A hollow servo twists a robot's forearm, and this piece ties the servo's housing to the two plates of the forearm's fork. Measured back from the servo's output face, the housing has a 28 mm nose that ends in a 44 mm shoulder at 7 mm, with four M3 threads on a 37 mm circle at 45°; a 27 mm hub turns right at the output face; the fork plates' inner faces stand 31 mm to each side of the axis, with M3 screws at 3.5 and 10.5 mm on both sides of the middle, 4 mm back. It carries 12 N m of bending and up to 10 N m of twist, has to turn inside an 85 mm cover, and 100 are made a year.

Between the turning hub and the servo's shoulder there are 7 mm. A 6 mm plate fills them and leaves 1 mm free in front of the hub. It is 62 mm wide, so that its two edges meet the fork plates, and 44 mm high with 8 mm corners. The corners reach 35 mm from the axis, well inside the cover.

A 28.04 mm bore centres it on the nose. The four servo screws have 2.8 mm of metal under their heads, which are sunk below the face that the hub passes.

Each edge has four M3 threads in the middle of its thickness. With 12 N m shared by both sides, the outermost screw takes about 6,000 × 10.5 / 245 = 260 N.

It is milled in 6061-T6 from two faces, with the edge holes drilled from the sides, and anodised.

The part in build123d (millimetres):

```python
"""Forearm ring. The servo's output face lies at z = -88, and back along its housing is -z."""

import math
from collections import namedtuple
from build123d import *

CUFF_Z = 88
FORK_X = 31
CROTCH = -212
SERVO_NOSE = 28
SERVO_PCD = 37
SERVO_MOUNT_T = 6
CUT = Mode.SUBTRACT
X, Y, Z = Vector(1, 0, 0), Vector(0, 1, 0), Vector(0, 0, 1)


def sin(degrees):
    return math.sin(math.radians(degrees))


def cos(degrees):
    return math.cos(math.radians(degrees))


def ring(d, count, start=0):
    """Points on a bolt circle."""
    return [(d / 2 * cos(start + 360 * k / count), d / 2 * sin(start + 360 * k / count)) for k in range(count)]


def grid(x, y):
    return [(-x, -y), (x, -y), (x, y), (-x, y)]


def facing(at, z, x=None):
    """The place at a point whose z axis, and x axis if given, point those ways."""
    return Plane(origin=at, z_dir=z, x_dir=x).location


def wrap(circles):
    """The outline that a band makes round circles (u, v, radius), listed anticlockwise."""
    spans = []
    for (u, v, r), (p, q, s) in zip(circles, circles[1:] + circles[:1]):
        angle = math.atan2(q - v, p - u) - math.acos((r - s) / math.hypot(p - u, q - v))
        out = Vector(math.cos(angle), math.sin(angle))
        spans.append((Vector(u, v) + out * r, Vector(p, q) + out * s))
    edges = []
    for (a, b), (c, _) in zip(spans, spans[1:] + spans[:1]):
        edges += [Edge.make_line(a, b)] + ([Edge.make_tangent_arc(b, b - a, c)] if (c - b).length > 1e-6 else [])
    return Face(Wire(edges))


def outline(points, radius=0):
    face = Face(Wire.make_polygon(points))
    return face.fillet_2d(radius, face.vertices()) if radius else face


def prism(face, low, high, mode=Mode.ADD, plane=Plane.XY):
    """Extrudes a sketch from one height over its plane to another."""
    extrude(plane.offset(low) * face, amount=high - low, dir=plane.z_dir, mode=mode)


def seat(d, depth, place, lead=0.4):
    """A bore that opens at a place and runs along its z, with a lead-in chamfer."""
    add(place * Solid.revolve(Plane.XZ * outline([(0, 0), (d / 2 + lead, 0), (d / 2, lead), (d / 2, depth), (0, depth)]), 360, Axis.Z), mode=CUT)


Screws = namedtuple("Screws", "points way d length grip kind", defaults=["ISO4762"])
THREADS = {2: (0.4, 2.4, 4.4), 2.2: (0.5, 2.6, 4.8), 2.9: (0.7, 3.3, 6.2), 3: (0.5, 3.4, 6.2), 4: (0.7, 4.5, 7.6), 5: (0.8, 5.5, 9.2), 6: (1, 6.6, 11), 8: (1.25, 9, 14)}  # thread less core, clearance, counterbore


def spots(place, points, z=0):
    return [(place * Pos(u, v, z)).position for u, v in points]


def axis_of(place):
    return place.z_axis.direction


def pegs(screws, d, low, high):
    return [Solid.make_cylinder(d / 2, high - low, Plane(Vector(p) + screws.way * low, z_dir=screws.way)) for p in screws.points]


def clear(*rows, sunk=120):
    """Clearance holes and counterbores."""
    for screws in rows:
        _, hole, head = THREADS[screws.d]
        add(pegs(screws, hole, -screws.grip, 0) + (pegs(screws, head, -screws.grip - sunk, -screws.grip) if sunk else []), mode=CUT)


def tap(*rows, through=0):
    """Tapped holes, or pilot holes for screws that form their own thread."""
    for screws in rows:
        pitch, reach = THREADS[screws.d][0], screws.length - screws.grip
        if screws.kind == "TAPPING":
            add(pegs(screws, screws.d - pitch, 0, reach + 1), mode=CUT)
        elif through:
            add(pegs(screws, screws.d, 0, through), mode=CUT)
        else:
            add(pegs(screws, screws.d, 0, reach + 2 * pitch) + pegs(screws, screws.d - pitch, 0, reach + 4 * pitch), mode=CUT)


def servo_screws(place):
    return Screws(spots(place, ring(SERVO_PCD, 4, 45), SERVO_MOUNT_T + 1), axis_of(place), 3, 8, 2.8)


def servo_seat(place):
    seat(SERVO_NOSE + 0.04, SERVO_MOUNT_T, place * Pos(0, 0, SERVO_MOUNT_T + 1) * Rot(180, 0, 0))
    clear(servo_screws(place))


def both_sides(x, points, *rest):
    """A row of screws on each side, driven toward the middle."""
    return [Screws([(side * x, y, z) for y, z in points], -X * side, *rest) for side in (1, -1)]


CUFF_SEAT = facing((0, 0, -CUFF_Z), -Z, -Y)
FORK_SCREWS = both_sides(FORK_X, [(y, -CUFF_Z - 4) for y in (-10.5, -3.5, 3.5, 10.5)] + [(y, CROTCH + 5) for y in (-20, 20)], 3, 8, 2.8)

with BuildPart() as mount:
    prism(wrap([(x, y, 8) for x, y in grid(FORK_X - 8, 14)]), -CUFF_Z - 1 - SERVO_MOUNT_T, -CUFF_Z - 1)
    servo_seat(CUFF_SEAT)
    tap(*FORK_SCREWS)

result = mount.part
```
